Each digit of a pneumatic glove is fed by a soft tube on a barb. The tubes are tugged and bent as the hand moves, so each needs something to keep it on.

Requirements, measured rearward from the back face of the block that the barb leaves, along the barb's axis:

- The barb's stem is 4.3 mm in diameter from 0 to 3.2 mm. Its bead, 4.8 mm, is at 3.6 mm, and the barb ends at 6 mm.
- The tube is polyurethane, 6 mm outside and 4 mm bore, and reaches the block's face.
- The axis is 10.5 mm above the glove's cloth.
- Air at up to 1.3 bar pushes the tube off with 2.4 N; pulls by hand come on top.
- It is fitted by hand after the tube, without tools.

We need 150,000 a year.

A ring that slides along the tube and stops past the bead locks it by its shape. On the bead, a tube with an unchanged wall section measures √(6² - 4² + 4.8²) = 6.6 mm. The ring's bore is 5.95 mm. A pull on the tube drags the ring along toward the bead, and wedges the tube tighter between the two.

The ring must sit wholly between the block and the bead, so it is 3 mm long against the 3.6 mm available. There the tube is about 6.2 mm across, and is squeezed lightly onto the stem. A lead-in, 0.5 mm wide and 0.8 mm deep, helps the front edge over the bead.

The outside is 13 mm, which gives fingertips an edge to push and stays 4 mm clear of the cloth. The rear tapers toward the tube. It is moulded in polypropylene, parted at the front face, and needs no slide.

The part in build123d (millimetres):

```python
"""Inlet collar. Is pushed along the tube and over the barb's bead, which a pull on the tube then wedges it against; y = 0 is its front face."""

import math
from build123d import *

GRIP = 0.05  # the bore is this much smaller than the tube's outside diameter
TUBE_D = 6
COLLAR_D = 13
COLLAR_LONG = 3


def outline(corners):
    """A face through corners (x, y) or (x, y, radius)."""
    with BuildSketch() as face:
        with BuildLine():
            Polyline([c[:2] for c in corners], close=True)
        make_face()
        for radius in sorted({c[2] for c in corners if len(c) > 2}):
            fillet([v for v in face.vertices() if any(c[2:] == (radius,) and math.dist(c[:2], (v.X, v.Y)) < 0.001 for c in corners)], radius)
    flat = face.face()
    return flat if flat.normal_at().Z > 0 else -flat


bore, rim = (TUBE_D - GRIP) / 2, COLLAR_D / 2
with BuildPart() as piece:
    with BuildSketch():
        add(outline([(bore + 0.5, 0), (rim, 0), (rim - 0.05, 1.2 - COLLAR_LONG), (bore + 1.2, -COLLAR_LONG), (bore, -COLLAR_LONG), (bore, -0.8)]))
    revolve(axis=Axis.Y)

result = piece.part
```
